The long side of a pallet robot needs a removable skirt, since the drive wheel is changed behind it. 800 a year.

Datum: mid-length, the skirt's outer face, floor level.
- The frame's wall lies 22 in. It is open for the wheel, 78 each way from mid-length and up past the skirt's lower edge. Four M4 posts stand 20 out from it, at 300 each way, z 70 and 125.
- Below is a rubber bumper with its top at z 52.
- Above, the deck's edge is 22.5 in, with its top at z 170. Corner covers begin at 395 each way, and slope in from z 160 to z 170.
- Two scanners look out through the skirt at z 72, from 304 to 388 each way. They need 10 of height.
- Cables run behind its upper half.

People kick it and trolleys scrape it; allow 500 N anywhere.

Scrapes and kicks call for steel: 2 mm DC01, laser cut and bent, 788 long with 1 of gap to each corner cover.

The upper edge leans in with the corner covers and ends 1 short of the deck. The sheet's end is square to the slope, so its inner corner reaches 0.8 further in than its outer one, and the gap is kept there: the outer corner lies 20.7 in, and the inner one 21.5 in at z 167.6. With the outer corner at 21.5, only 0.2 would be left. Bending strays by more than that, and the skirt would jam on the deck. The lower edge, at z 53, is folded in by 21.5. That stiffens it, and after 0.5 of movement it bears on the frame's wall, so a low kick goes into the frame and not into the sheet. Before the wheel's opening the fold bridges 156 from wall to wall: 500 N in the middle bends it with 500 x 156 / 4 = 19 500 N mm, and the fold alone, with 2 x 21.5² / 6 = 154 mm³, then sees 127 MPa. The softest DC01 yields at 140.

Four 4.5 holes take the M4 screws, so the skirt comes off from outside.

The scanners' slots are 84 x 10 with round ends. Each starts close to a lower screw, and only 2 of steel is left between slot and hole. I accept that, since the two upper screws and the foot hold the skirt too.

CAD program (build123d, mm):

```python
"""Side skirt."""

from functools import cache
from build123d import *

HEIGHT = 170
BEVEL, BEVEL_Z, SEAM = 22, 160, 1
SKIRT_T = 2
SKIRT_X = 395
SKIRT_Z = 53
SKIRT_TOP = (BEVEL - SEAM / 2 - 0.83, HEIGHT - 0.58)  # the outer corner; the inner one reaches 0.83 further in, and ends 1 short of the deck
SCAN_Z = 72
SCAN_SLOT = 10
SIDE_SCAN_X = (304, 388)
SIDES = (-1, 1)
SKIRT_SCREWS = [(x, z) for x in (-300, 300) for z in (70, 125)]
X, Y, Z = Vector(1, 0, 0), Vector(0, 1, 0), Vector(0, 0, 1)
HIGH = (Align.CENTER, Align.CENTER, Align.MAX)
CUT = Mode.SUBTRACT


def at(x=0, y=0, z=0, way=Z, across=None):
    """A place whose z axis points along way."""
    return Plane((x, y, z), x_dir=across or (Y if abs(way.X) > 0.9 else X), z_dir=way).location


def bore(places, d, depth):
    with Locations(*places):
        Cylinder(d / 2, depth, align=HIGH, mode=CUT)


def folded(points, t, r):
    """The section of a bent sheet whose outside runs clockwise through the points."""
    with BuildSketch() as shape:
        with BuildLine():
            FilletPolyline(*points, radius=r + t)
            offset(amount=t, side=Side.RIGHT)
        make_face()
    return shape.sketch


def pair(centre, pitch):
    return [(centre[0] + s * pitch / 2, centre[1]) for s in SIDES]


def skirt_section(*foot):
    """Its outer face lies at 0, and its bevel leans in toward +."""
    return folded([*foot, (0, SKIRT_Z), (0, BEVEL_Z), SKIRT_TOP], SKIRT_T, SKIRT_T)


@cache
def make_side_skirt():
    """Its lower edge is folded in, and bears on the outer wall when it is kicked."""
    with BuildPart() as piece:
        extrude(Plane.YZ * skirt_section((BEVEL - SEAM / 2, SKIRT_Z)), amount=SKIRT_X - SEAM, both=True)
        with BuildSketch(Plane.XZ):  # the scanners look along the side through these
            with Locations(*pair((0, SCAN_Z), sum(SIDE_SCAN_X))):
                SlotOverall(SIDE_SCAN_X[1] - SIDE_SCAN_X[0], SCAN_SLOT)
        extrude(amount=-SKIRT_T, mode=CUT)
        bore([at(x, 0, z, -Y) for x, z in SKIRT_SCREWS], 4.5, SKIRT_T)
    return piece.part


result = make_side_skirt()
```
